- Joins the 24 wire ends of twelve motor coils into three phases, each of four coils in series, and a star point, and leads the phases to a plug header.
- Currents: 8.2 A lasting, 24.6 A peak.
- Datum: shaft axis, with 90° at the top.
- Wire ends, 1.25 bare: at radius 39.3, 5.6° either side of 0°, 30°, 60° and so on.
- Header tails: three, 1.45 in diameter, 5 mm apart, on a level line 52.3 above the axis; the header is 16.8 wide.
- Support: posts with 1.8 mm pegs at radius 38.3, at 0, 60, 120, 180 and 270°.
- Earthed metal: a bearing hub of radius 29 inside; four bosses that reach in to radius 51, about 38° above and below the horizontal; a wall at radius 57; a floor 3.9 behind the board. Live copper keeps 3 mm away.
- 10,000 a year.

Twelve coils in three phases and a star mean many crossings. A printed board makes them without hand wiring: FR4, 1.6 thick, with four layers of 4 oz copper, one for each phase and one for the star.

The ring runs from radius 35.5 to 49.5. That keeps it 6.5 from the hub and 1.5 inside the bosses, and the copper is held further in. Only the header needs more reach, so a tab 24 wide extends to 55 at the top, between the upper bosses.

Wire holes are 1.5 for 1.25 wire, so all 24 ends can enter together. The header's three are 1.7. Wires and tails stand 0.8 out of the board's back, which leaves 3.1 to the floor; they must not be left longer. Five 2 mm holes take the pegs; with none at 90° to match the one at 270°, the board cannot go on half a turn out.

The model, in CadQuery:

```python
"""Connection ring."""

import math
import cadquery as cq

TEETH = 12
TAIL_AT = (39.1, 3.8)
RING_T, RING_IN, RING_OUT, RING_TAB, RING_TAB_W = 1.6, 35.5, 49.5, 55, 24
RING_PEG_R = 38.3
RING_PEG_HOLE = 2
RING_PEG_ANGLES = (0, 60, 120, 180, 270)
HEADER_PITCH = 5
HEADER_PIN_Y = 52.3
TAIL_HOLE, LEAD_HOLE, LEAD_PADS = 1.5, 1.7, [(k * HEADER_PITCH, HEADER_PIN_Y) for k in (-1, 0, 1)]  # U, V, W


def polar(r, angle):
    return r * math.cos(math.radians(angle)), r * math.sin(math.radians(angle))


def turned_by(point, angle):
    c, s = polar(1, angle)
    return point[0] * c - point[1] * s, point[0] * s + point[1] * c


TOOTH_ANGLES = [k * 360 / TEETH for k in range(TEETH)]
TAILS = [[turned_by((TAIL_AT[0], side * TAIL_AT[1]), a) for side in (-1, 1)] for a in TOOTH_ANGLES]
RING_PEGS = [polar(RING_PEG_R, a) for a in RING_PEG_ANGLES]


def ring_blank():
    x = RING_TAB_W / 2
    y = math.sqrt(RING_OUT**2 - x**2)  # where the tab meets the ring
    return (
        cq.Workplane("XY")
        .moveTo(-x, y)
        .lineTo(-x, RING_TAB)
        .lineTo(x, RING_TAB)
        .lineTo(x, y)
        .threePointArc((0, -RING_OUT), (-x, y))
        .close()
        .extrude(RING_T)
        .edges("|Z")
        .fillet(1.5)
    )


p = ring_blank().faces(">Z").workplane(origin=(0, 0, 0)).hole(2 * RING_IN)
for places, d in (([tail for pair in TAILS for tail in pair], TAIL_HOLE), (LEAD_PADS, LEAD_HOLE), (RING_PEGS, RING_PEG_HOLE)):
    p = p.faces(">Z").workplane(origin=(0, 0, 0)).pushPoints(places).hole(d)

result = p
```
